Fourteen magnets spin round the outside of a motor's stator. A ring has to hold them and carry their flux from each to the next. Heights are from the motor's mounting face.

- Magnets: 5.1 mm wide, outer faces at radius 16.98 mm, standing from 8 to 23 mm, bonded in. They put about 0.9 T across the air gap.
- Cap: a spigot of 34.04 mm from 20.5 to 24.5 mm goes into the ring for good, against a shoulder at 24.5 mm. It is a full round only above 23 mm; below that it is fourteen teeth, 2 mm wide, which stand between the magnets.
- Below the ring's edge the sleeved motor leads pass, up to 3.8 mm high.
- Stay inside 40 mm diameter.
- Speed to 15,000 rpm; outdoors; mass kept low.
- 4,800 a year.

The ring is part of the magnetic circuit, so it must be iron; mild steel S235 carries flux well and costs little. I turn it from tube, which wastes less than bar, and paint it against rust.

The wall is the real decision. Half of each magnet's flux passes through it: 0.9 T x 2.55 mm / 1.5 mm gives about 1.5 T. A 1 mm wall would have to carry 2.3 T, which is beyond saturation. So the wall is 1.5 mm, from a 34 mm bore to 37 mm outside.

The ring runs from 6.5 to 24.5 mm, 18 mm in all. It covers the magnets with 1.5 mm to spare at each end and clears the lead sleeve by 2.7 mm. The bore is held closely, because the cap's 0.04 mm press and the magnets' position both depend on it. A 0.3 mm chamfer inside the top edge leads the spigot in.

CAD program (FreeCAD, mm):

```python
"""Rotor ring."""

import FreeCAD as App
import Part
from FreeCAD import Vector

EDGE = 0.3
BELL_D, RING_H, Z_RING = 37, 18, 6.5
RING_WALL = 1.5  # keeps the iron behind the magnets under 1.7 T
RING_BORE = BELL_D - 2 * RING_WALL
Z_RIM = Z_RING + RING_H


def turned(profile):
    """The half section (radius, z) of a round piece, revolved about z."""
    points = [Vector(r, 0, z) for r, z in profile]
    face = Part.Face(Part.makePolygon(points + points[:1]))
    return face.revolve(Vector(0, 0, 0), Vector(0, 0, 1), 360)


def make_rotor_ring():
    inner, outer = RING_BORE / 2, BELL_D / 2
    return turned([(inner, Z_RING), (outer - EDGE, Z_RING), (outer, Z_RING + EDGE), (outer, Z_RIM), (inner + EDGE, Z_RIM), (inner, Z_RIM - EDGE)])


result = make_rotor_ring()
Part.show(result)
```
